We need the pin for the hinges that carry a hand-swung boom on a column, two per machine, 50 a year.

Take the top face of the fixed lug as zero, up positive.
- Fixed lug: 25 mm bore, from 0 down to -35. An M8 set screw reaches the pin from the side at -17.5.
- Bearing in the swinging lug: 25 mm bore, from +8 to +23.
- Above it lie a friction washer, a plate and a disc spring with a 25.4 mm bore. The pin must press the spring's inner rim down to +52.9.
- Under the fixed lug: a 4 mm washer and an M24 x 3 lock nut, 28.7 mm high, which sets the spring.

The spring pulls with 2650 N; the boom pushes sideways with 2.8 kN. It swings 90 degrees each way, indoors, with splashes. The pin goes in from above.

The pin has to locate the bearing, carry 2.8 kN sideways and pull the spring down. I turn it from C45, with a 36 mm head that covers the spring's inner rim. Two milled flats, 30 across, hold it while the nut is set.

The shank is turned to 24.95 ± 0.01 mm; 8 µm of zinc on each side brings it to 24.976 at most. The bearing's bore may be 12 µm under 25, 24.988, so the pin goes in with at least 12 µm to spare. A shank of 24.98 would be free in a full 25 bore, but at 24.996 with its zinc it could be 8 µm too thick for the bearing. From bearing middle to fixed lug is 15.5 mm, so bending is 2800 x 15.5 / 1525 = 28 MPa.

The plain part runs 84 mm below the head and so fills about 30 mm of the fixed lug. Then comes a 7 mm neck of 19.6 mm, below the thread's root, so the thread can run out and the nut can travel fully. The neck sees only 2650 / 302 = 9 MPa. Washer and nut end 120.6 mm below the head; at 124 the pin stands 3 mm through the lock nut.

The part in build123d (millimetres):

```python
"""Hinge pin, upright; z = 0 is the underside of its head, 52.9 above the fixed lug's top face."""

from build123d import *

def grid(xs, ys):
    return [(x, y) for x in xs for y in ys]


def both(size, about=0):
    return (about - size / 2, about + size / 2)


PIN_D, PIN_HEAD_D, PIN_HEAD_H, PIN_FLATS = 24.95, 36, 12, 30  # the shank is turned within 0.01, before its zinc
PIN_PLAIN = 84
PIN_L = 124
PIN_THREAD = 24
PIN_NECK_D = 19.6
PIN_NECK_L = 7
CUT = Mode.SUBTRACT


def block(w, h, z0, z1, at=((0, 0),), on=Location(), mode=Mode.ADD):
    with Locations(*[on * Pos(x, y, (z0 + z1) / 2) for x, y in at]):
        Box(w, h, abs(z1 - z0), mode=mode)


def half_section(*points):
    """The outline of a turned piece, as (diameter, z)."""
    with BuildSketch(Plane.XZ) as outline:
        Polygon(*[(d / 2, z) for d, z in points], align=None)
    return outline.sketch


neck = -PIN_PLAIN - PIN_NECK_L
with BuildPart() as pin:
    revolve(half_section((0, -PIN_L), (PIN_THREAD - 4, -PIN_L), (PIN_THREAD, 2 - PIN_L), (PIN_THREAD, neck), (PIN_NECK_D, neck),
                         (PIN_NECK_D, -PIN_PLAIN), (PIN_THREAD, -PIN_PLAIN), (PIN_D, 1 - PIN_PLAIN), (PIN_D, 0), (PIN_HEAD_D, 0),
                         (PIN_HEAD_D, PIN_HEAD_H - 1), (PIN_HEAD_D - 2, PIN_HEAD_H), (0, PIN_HEAD_H)), Axis.Z)
    block(PIN_HEAD_D, 10, 0, PIN_HEAD_H, grid([0], both(PIN_FLATS + 10)), mode=CUT)  # spanner flats

result = pin.part
```
